- If a sample leaks in a lab robot's cabinet, liquid can run down the back wall onto the electrics below. This part must catch it and lead it into the lower shelf.
- Datum: the cabinet's middle plane, heights from the floor.
- The back wall's inner face is 286 mm from the middle plane.
- The shelf is a pan whose rear lip is at 235 mm, 1.5 thick, with its top at 760.
- Wiring ducts run up the frame's back posts from 775; their inner sides are 274 mm left and right of centre.
- The back wall comes off for service and takes this part with it, moving straight back. Nothing may hook on the pan.
- Load: splashes and a wiping hand.
- 20 a year.

A sloping roof with an upright edge is one fold in thin sheet. The apron is 1.5 mm 5052, laser-cut, folded and anodised, since it meets samples and disinfectant.

The roof runs from the wall at 778 mm down to 763 mm, a drop of 15 in 60, so liquid does not stand on it. Its lower edge is 226 mm from the middle plane, 7.5 mm inside the pan's lip, so drops fall into the pan. Over the lip it keeps about 5 mm clear, and the wall can be drawn straight back.

The upright flange is 22 mm high and is bonded to the wall with sealant along its whole length. That holds the 0.2 kg part and closes the joint in one step; screws would need holes in the very wall that has to stay tight. At 544 mm wide it fits between the ducts with 2 mm on each side.

The part in CadQuery (millimetres):

```python
"""Drip apron. Sealed to the back wall, it roofs the electrical panel and drains into the lower shelf."""

import math
import cadquery as cq

PROFILE_SIDE = 40
FRAME_Y = 266
FRAME_OUT = FRAME_Y + PROFILE_SIDE / 2
SHELF_SHEET, SHELF_RADIUS = 1.5, 2
APRON_X, APRON_EDGE, APRON_ROOT, APRON_FLANGE = 272, (226, 763), 778, 22

slope = math.atan2(APRON_ROOT - APRON_EDGE[1], FRAME_OUT - APRON_EDGE[0])
top = APRON_ROOT + APRON_FLANGE
outer = (FRAME_OUT, APRON_ROOT)
inner = (
    FRAME_OUT - SHELF_SHEET,
    APRON_ROOT + SHELF_SHEET * math.cos(slope) / (1 + math.sin(slope)),
)
lip = (
    APRON_EDGE[0] - SHELF_SHEET * math.sin(slope),
    APRON_EDGE[1] + SHELF_SHEET * math.cos(slope),
)

result = (
    cq.Workplane("YZ")
    .workplane(offset=-APRON_X)
    .polyline([APRON_EDGE, outer, (FRAME_OUT, top), (FRAME_OUT - SHELF_SHEET, top), inner, lip])
    .close()
    .extrude(2 * APRON_X)
    .edges(cq.selectors.NearestToPointSelector((0, *outer)))
    .fillet(SHELF_RADIUS + SHELF_SHEET)
    .edges(cq.selectors.NearestToPointSelector((0, *inner)))
    .fillet(SHELF_RADIUS)
)
```
